A thumb joint in a prosthetic hand is turned through 90 degrees by a hardened steel worm, and needs the toothed piece that the worm drives. The worm is single-start, right-handed, module 0.5, with 6 mm pitch diameter and 25 degree flanks, and lies 11 mm from the joint's axis. The piece sits on a 3 mm shaft between two ears 4.4 mm apart, and passes its torque to the thumb through a 2.5 mm pin 5.5 mm from the axis. Seen along the axis, the worm lies 18 degrees round from the pin at one end of the travel, and 108 at the other. Normal peak torque is 1.28 N m; in a fall the pin parts at up to 4.4. It runs in grease, unsealed, and 40 are wanted each year.

The centre distance fixes the wheel: 2 x 11 - 6 = 16 mm, or 32 teeth. Ninety degrees uses only eight pitches, so I keep 13 teeth and cut the rest away down to a 2.6 mm hub radius.

Phosphor bronze runs well against a hard steel worm. The blank is turned, hobbed and then milled to a sector. The hob sinks in, so the teeth wrap the worm and bear along a line, two at a time. The throat spans the full 4.3 mm, because the hob can leave nothing else: with a throat only 3.1 mm wide, and gaps that run straight from there to the faces, the roots at the faces would lie 0.36 mm lower than the hob cuts them. The worm clears the higher roots, being smaller than the hob. At peak they share 1.28 / 0.00803 = 159 N. In a fall I estimate 240 MPa at the roots, which calls for hard stock.

With backlash taken off, the teeth are still 0.05 mm thicker than half a pitch, at the cost of the stronger steel thread. The pin's hole lies under a tooth, not a gap, where there is most metal. The width of 4.3 mm leaves 0.1 between the ears, and the 3.05 mm bore turns freely on the shaft.

CAD program (FreeCAD, mm):

```python
"""Thumb sector."""

import math
import FreeCAD as App
import Part
from FreeCAD import Vector

MODULE, PRESSURE_ANGLE, BACKLASH = 0.5, 25, 0.05
TOOTH_GAIN = 0.1  # the bronze teeth are so much thicker, and the hardened thread so much thinner, than half a pitch
THUMB_TEETH, SECTOR_W = 32, 4.3
HUB_R = 2.6
THUMB_GAPS = (-1.5, 11.5)
WORM_D = 6
HOB_R = WORM_D / 2 + 1.25 * MODULE  # the hob is the worm, with the tip clearance added
LEAD = math.pi * MODULE
LEAD_ANGLE = math.degrees(math.atan(MODULE / WORM_D))  # under 5 degrees: the worm locks itself
DRIVE_PIN_D = 2.5
DRIVE_PIN_R = 5.5
THUMB_SECTOR_HOLE = 3.05


def polar(r, degrees, z=0):
    return Vector(r * math.cos(math.radians(degrees)), r * math.sin(math.radians(degrees)), z)


def closed(corners):
    """A wire through corners that are a point, or an arc as three points."""
    edges = []
    for here, after in zip(corners, corners[1:] + corners[:1]):
        if len(here) == 3:
            edges.append(Part.Arc(*here).toShape())
        if (here[-1] - after[0]).Length > 1e-6:
            edges.append(Part.LineSegment(here[-1], after[0]).toShape())
    return Part.Wire(edges)


def pitch_radius(teeth):
    return MODULE * teeth / 2 / math.cos(math.radians(LEAD_ANGLE))


def throat(z):
    """How far the root of a tooth gap has risen at z from the wheel's middle."""
    return HOB_R - math.sqrt(HOB_R ** 2 - z ** 2)


def gap_edge(teeth, r, z, side):
    """Degrees from the middle of a gap to its flank, at radius r and height z: the furthest that the hob's thread reaches as the wheel rolls past."""
    pitch, reach = MODULE * teeth / 2, []
    for a in (k / 200 for k in range(-100, 101)):
        height = pitch + WORM_D / 2 - r * math.cos(a)
        radius = math.hypot(height, z)
        if radius < HOB_R + 0.001:
            thread = LEAD / 4 + (BACKLASH - TOOTH_GAIN) / 2 - (radius - WORM_D / 2) * math.tan(math.radians(PRESSURE_ANGLE))
            reach.append(side * (a + (LEAD * math.atan2(z, height) / math.tau - r * math.sin(a)) / pitch) + thread / pitch)
    return side * math.degrees(max(reach))


def wheel(teeth):
    """A right-handed worm wheel about z, with a tooth on +x. Its gaps are throated from face to face, as the hob leaves them: they wrap the worm, which bears along a line across two teeth."""
    tip, sections = pitch_radius(teeth) + MODULE, []
    for z in (SECTOR_W * k / 4 for k in range(-2, 3)):
        root = MODULE * (teeth / 2 - 1.25) + throat(z)
        gap = [[(r, gap_edge(teeth, max(r, root + MODULE / 8), z, side)) for r in (root, (root + tip) / 2, tip)[::side]] for side in (-1, 1)]
        sections.append(closed([[polar(r, 360 * (k + 0.5) / teeth + a, z) for r, a in flank] for k in range(teeth) for flank in gap]))
    return Part.makeLoft(sections, True, False, False, 8)


def sector_outline(teeth, gaps):
    """What is kept of a wheel: two flanks from the hub out through the roots of two gaps."""
    root, far = pitch_radius(teeth) - 1.25 * MODULE, pitch_radius(teeth) + 3
    tangent = math.degrees(math.acos(HUB_R / far))
    lean = tangent - math.degrees(math.acos(HUB_R / root))
    first, last = gaps[0] * 360 / teeth + lean, gaps[1] * 360 / teeth - lean
    start, end = last + tangent, first - tangent + 360
    hub = [polar(HUB_R, a) for a in (start, (start + end) / 2, end)]
    return closed([hub] + [[polar(far, first + (last - first) * k / 3)] for k in range(4)])


sector = Part.Face(sector_outline(THUMB_TEETH, THUMB_GAPS))
sector.translate(Vector(0, 0, -SECTOR_W))
sector = sector.extrude(Vector(0, 0, 2 * SECTOR_W))

hole = Part.makeCylinder(THUMB_SECTOR_HOLE / 2, SECTOR_W, Vector(0, 0, -SECTOR_W / 2))
pin_hole = Part.makeCylinder(DRIVE_PIN_D / 2, SECTOR_W, Vector(DRIVE_PIN_R, 0, -SECTOR_W / 2))

result = wheel(THUMB_TEETH).common(sector).cut(hole).cut(pin_hole)
Part.show(result)
```
